We need the toothed inner sheet of a motor's stator core: twelve teeth that carry coils and face a ten-pole rotor. The bonded stack is 52.5 mm long, and 3,000,000 sheets are needed a year.

Measure from the motor axis, with a tooth at every 30°. The rotor is 30 mm in diameter and wants 0.5 mm of air. Finished coils slide onto the teeth from outside. They pass a tooth 4.2 mm wide and fill the space from 16.5 to 24.5 mm out, so they need a stop at the inner end. Then a yoke ring is pressed over the teeth. Its inner flats lie at 24.6 mm, with a seat for each tooth that tapers from 4.2 mm wide there to 3 mm at its floor, 25.3 mm out.

Peak torque is 3.81 N m, about 20 N across each stacked tooth. The flux alternates at 250 Hz.

At 250 Hz thin sheet keeps iron loss down, so this is 0.35 mm M270-35A, 150 to a stack. It is stamped from strip with bonding varnish, bore first, then the teeth.

The teeth have parallel sides, 4.2 mm apart, so that a wound coil slides straight on. At 16.4 mm from the axis they widen to 5.6 mm shoes, which stop the coils.

Loose teeth would make the bore only as round as their joints. Instead, bridges 0.4 mm thick tie neighbouring shoes together, and the 31 mm bore is punched in one piece. The bridges shunt some flux from tooth to tooth, so they are kept thin.

Each tooth ends in a tapered tongue that is 0.02 mm longer than its seat in the yoke. The tongues therefore press home and leave no air gap for the flux to cross.

The model, in FreeCAD:

```python
"""Stator star lamination."""

import math
import FreeCAD as App
import Part
from FreeCAD import Vector

SHEET = 0.35
SLOTS = 12
STATOR_ID = 31
TOOTH_W, SHOE_W, TOOTH_FOOT, YOKE_IN = 4.2, 5.6, 16.4, 24.6
TONGUE_H, TONGUE_W, TONGUE_FIT = 0.7, 3, 0.02
BRIDGE, BRIDGE_W = 0.4, 2  # thin webs that tie the teeth together
PUNCH_R = 0.2


def turn(x, y, angle):
    c, s = math.cos(math.radians(angle)), math.sin(math.radians(angle))
    return (x * c - y * s, x * s + y * c)


def pattern(corners, count):
    """The corners of one pitch, repeated round the axis."""
    return [(*turn(x, y, 360 / count * k), *rest) for k in range(count) for x, y, *rest in corners]


def outline(corners):
    """A face through corners (x, y), or (x, y, radius) where they are rounded."""
    points = [Vector(c[0], c[1], 0) for c in corners]
    bends = []
    for i, corner in enumerate(corners):
        p = points[i]
        if len(corner) < 3:
            bends.append([p])
            continue
        radius = corner[2]
        back = (points[i - 1] - p).normalize()
        ahead = (points[(i + 1) % len(points)] - p).normalize()
        half = back.getAngle(ahead) / 2
        reach = radius / math.tan(half)
        middle = (back + ahead).normalize() * (radius / math.sin(half) - radius)
        bends.append([p + back * reach, p + middle, p + ahead * reach])

    edges = []
    for i, bend in enumerate(bends):
        if len(bend) == 3:
            edges.append(Part.Arc(*bend).toShape())
        following = bends[(i + 1) % len(bends)]
        edges.append(Part.LineSegment(bend[-1], following[0]).toShape())
    return Part.Face(Part.Wire(edges))


def tooth_end(fit):
    return [(YOKE_IN, -TOOTH_W / 2, PUNCH_R), (YOKE_IN + TONGUE_H + fit, -TONGUE_W / 2, PUNCH_R),
            (YOKE_IN + TONGUE_H + fit, TONGUE_W / 2, PUNCH_R), (YOKE_IN, TOOTH_W / 2, PUNCH_R)]


def slot_opening():
    """From one tooth's shoe over the bridge to the next."""
    bridge = [turn(STATOR_ID / 2 + BRIDGE, side * BRIDGE_W / 2, 180 / SLOTS) for side in (-1, 1)]
    return [(TOOTH_FOOT, SHOE_W / 2), *bridge, turn(TOOTH_FOOT, -SHOE_W / 2, 360 / SLOTS)]


def star_corners():
    return pattern([(TOOTH_FOOT, -TOOTH_W / 2), *tooth_end(TONGUE_FIT), (TOOTH_FOOT, TOOTH_W / 2), *slot_opening()], SLOTS)


lamination = outline(star_corners()).extrude(Vector(0, 0, SHEET))
lamination = lamination.cut(Part.makeCylinder(STATOR_ID / 2, SHEET + 2, Vector(0, 0, -1)))

result = lamination
Part.show(result)
```
